A small motor drives a propeller through one pair of gears; this is the small one. 200,000 a year. Measure down from the motor's front face.

- Motor shaft: 1.0 mm in diameter, 5 mm long. A bearing nose 3 mm wide stands out 0.5 mm at its root.
- Wheel: acetal, 58 teeth, module 0.3, 20°, profile shift -0.35, teeth thinned by 0.09 mm. Centres 10.35 mm. Its teeth lie 2.3 to 4.5 mm down at rest and rise 0.4 mm in flight.
- Pass through a 5.2 mm hole when the motor is fitted.
- Run at 34,300 rpm with 1.3 mN m at peak; a blocked propeller brings 4.6 mN m for 0.2 s.
- Run dry, with some dust.

Centres of 10.35 mm leave 2 × 10.35 / 0.3 - 58 = 11 teeth. At 20° so few teeth would be undercut, so I shift the profile by +0.35, which matches the wheel's -0.35 and keeps the centres.

The pinion is nylon because it runs dry against acetal, and unlike plastics wear less on each other. It is injection moulded.

The teeth are 3.1 mm long, from 4.7 to 1.6 mm below the motor, so they cover the wheel's full face both at rest and in flight. Above them a shroud 4.3 mm across and 0.8 thick ties the teeth together, and still passes the 5.2 mm hole.

The bore is 0.94 mm, a 0.06 mm press on the shaft, with a countersunk mouth to start it. About 0.9 mm of nylon remains between bore and tooth root. Whether the press holds 4.6 mN m is to be tested.

CAD program (CadQuery, mm):

```python
"""Pinion. z = 0 is the teeth's lower end, 4.7 mm below the motor's front face; z points up, toward the motor."""

import math
import cadquery as cq

MODULE = 0.3
PINION_TEETH = 11
SHIFT = 0.35
PINION_W = 3.1
PINION_BORE = 0.94
PINION_MOUTH = 1.5
PINION_FLANGE_D, PINION_FLANGE_T = 4.3, 0.8


def tan(degrees):
    return math.tan(math.radians(degrees))


def polar(r, degrees):
    return r * math.cos(math.radians(degrees)), r * math.sin(math.radians(degrees))


def teeth(count, shift):
    """An involute gear's outline, 20 degrees, with a tooth on +x."""
    pitch = MODULE * count / 2
    base, root, tip = pitch * math.cos(math.radians(20)), pitch + MODULE * (shift - 1.25), pitch + MODULE * (shift + 1)
    involute = lambda r: math.degrees(math.sqrt(max(r * r / base ** 2 - 1, 0)) - math.acos(min(base / r, 1)))
    thick = math.degrees(MODULE * (math.pi / 2 + 2 * shift * tan(20)) / (2 * pitch)) + involute(pitch)
    flank = [(r, thick - involute(r)) for r in (base, (base + tip) / 2, tip)]
    foot = flank[0][1]
    outline = cq.Workplane("XY").moveTo(*polar(root, -foot))
    for k in range(count):
        turn = 360 / count * k
        rising = [polar(r, turn - a) for r, a in flank]
        falling = [polar(r, turn + a) for r, a in reversed(flank)]
        outline = (
            outline.lineTo(*rising[0])
            .threePointArc(rising[1], rising[2])
            .threePointArc(polar(tip, turn), falling[0])
            .threePointArc(falling[1], falling[2])
            .lineTo(*polar(root, turn + foot))
            .threePointArc(polar(root, turn + 180 / count), polar(root, turn + 360 / count - foot))
        )
    return outline.close()


result = (
    teeth(PINION_TEETH, SHIFT)
    .extrude(PINION_W)
    # shroud, which ties the teeth together
    .union(cq.Workplane("XY", origin=(0, 0, PINION_W)).circle(PINION_FLANGE_D / 2).extrude(PINION_FLANGE_T))
    .faces(">Z")
    .workplane(origin=(0, 0, 0))
    .cskHole(PINION_BORE, PINION_MOUTH, 90)
)
```
